We need a clamp for one copper conductor of 2.5 to 10 mm² in a 32 A switch, strong enough for repeated wiring by a fitter. A flat copper tongue, 5.8 mm wide and 2 mm thick, is fixed in the switch. An M4 screw, 10 mm long and tightened to 1.2 N·m, stands on the tongue from above. The clamp must pull the wire up against the tongue's underside.

Datum: the tongue's underside. The floor of the channel lies 7.5 mm below it and the cover 15.5 mm above. The channel is 11 mm wide at the cover and 10.5 mm at its floor, and there are 9.5 mm of length between the tongue's shoulders and the end wall; at the floor, a rib under the shoulders leaves 8.5 mm. Open, the clamp must leave 6 × 5 mm for the wire.

Ten go into each outlet: 300,000 a year.

The screw pushes down on the fixed tongue, so a closed frame round tongue and wire must rise and carry the whole clamping force. At 1.2 N·m that is about 1,200 / (0.2 × 4) = 1,500 N.

I press and sinter the frame in steel, along the wire's direction, because the section is the same throughout. It is 10 × 14 mm outside and 8 mm long, and slides in the channel with at least 0.25 mm on each side. The tunnel is 6 × 7.5 mm: 5 mm for the wire, 2 mm for the tongue and 0.5 mm of play.

The two sides, each 2 × 8 mm, see 47 MPa of plain tension. The floor, 2.5 mm thick, is the weak place: as a beam across the 6 mm tunnel, loaded in its middle, it sees about (1,500 × 6 / 4) / (8 × 2.5² / 6) = 270 MPa. Plain sintered iron would yield, so the frame needs a sintered copper-carbon steel with a yield point of at least 350 MPa. The roof is 4 mm thick, which gives the M4 thread nearly six turns. The thread is tapped after sintering, since it runs across the pressing direction. Rounded corners, 1 mm outside and 0.5 mm inside, help the tools last.

The model, in CadQuery:

```python
"""Terminal cage. A rising clamp: the screw stands on the tongue and draws the cage's floor, and the wire, up against it.
Origin: the middle of the cage, z up, y along the wire. With the clamp open, the tongue's underside lies at z = 0.5."""

import cadquery as cq

CAGE_W = 10
CAGE_H = 14
CAGE_L = 8
CAGE_FLOOR = 2.5
CAGE_ROOF = 4
TUNNEL_W = 6

tunnel = (
    cq.Workplane("XY", origin=(0, 0, (CAGE_FLOOR - CAGE_ROOF) / 2))
    .box(TUNNEL_W, CAGE_L, CAGE_H - CAGE_FLOOR - CAGE_ROOF)
    .edges("|Y")
    .fillet(0.5)
)

cage = (
    cq.Workplane("XY")
    .box(CAGE_W, CAGE_L, CAGE_H)
    .edges("|Y")
    .fillet(1)
    .cut(tunnel)
    .cut(cq.Workplane("XY").circle(4 / 2).extrude(CAGE_H))  # M4
)

result = cage
```
